Two swivelling casters carry the rear of a 105 kg outdoor robot. This part joins both of them to the frame.

- The frame leaves an opening of 400 × 70 mm between mild steel tubes 30 mm high. Datum: the opening's centre, at the level of the tubes' underside.
- The swivel housings stand at 170 mm left and right. Each has a flange 90 mm across that bears from below, and a spigot 54 mm across that rises 32 mm above the datum and must be centred.
- Each flange is held by four M6 screws from below, on a rectangle 45 mm across the robot by 56 mm along it. They reach 6 mm above the flange.
- A caster hitting a threshold brings up to 430 N upward and a tilting moment of 100 Nm, from any direction.
- Road spray reaches it.
- Yearly need: 120.

One plate that fills the opening ties both casters to the tubes on all four sides, and sets their distance in a single cut. It is laser-cut from S235, 399 × 69 × 8 mm, and welded in flush with the tubes' underside, so that the wide flanges bear on plate and tubes together. A plate exactly as large as the opening would not go into a frame welded slightly tight, so this one leaves 0.5 mm a side for the weld to bridge.

Holes of 54.3 mm centre the spigots with 0.15 mm a side. Eight M6 threads are tapped straight into the plate. The screws use 6 mm of the 8 mm, one diameter, and no nuts have to be held from above.

In the worst direction the flange tips about its rim, 45 + 22.5 = 67.5 mm from two screws: 100,000 / 67.5 = 1,480 N, or 740 N each. On 20.1 mm² that is 37 MPa. The plate is coated with the frame.

The part in CadQuery (millimetres):

```python
"""Caster plate."""

import cadquery as cq

SIDES = (1, -1)


def corners(half_x, half_y):
    return [(a * half_x, b * half_y) for a in SIDES for b in SIDES]


def moved(points, x=0, y=0):
    return [(px + x, py + y) for px, py in points]


CASTER_X = 170
CASTER_SCREWS = corners(22.5, 28)
TUBE = 30
FRAME_X = 230
THICK_T = 8
FRAME_REAR = 520
CROSS_L = 2 * (FRAME_X - TUBE)
STUB_Y = FRAME_REAR - TUBE / 2
BATTERY_TUBES = (240, 405)
WELD_GAP = 0.5  # a side, between the plate and the tubes around it


def make_caster_plate():
    width = CROSS_L - 2 * WELD_GAP
    height = STUB_Y - BATTERY_TUBES[1] - TUBE - 2 * WELD_GAP
    return (
        cq.Workplane("XY")
        .box(width, height, THICK_T, centered=(True, True, False))
        .faces(">Z")
        .workplane(origin=(0, 0, 0))
        .pushPoints([(s * CASTER_X, 0) for s in SIDES])
        .hole(54.3)
        .pushPoints([p for s in SIDES for p in moved(CASTER_SCREWS, s * CASTER_X)])
        .hole(6)
    )


result = make_caster_plate()
```
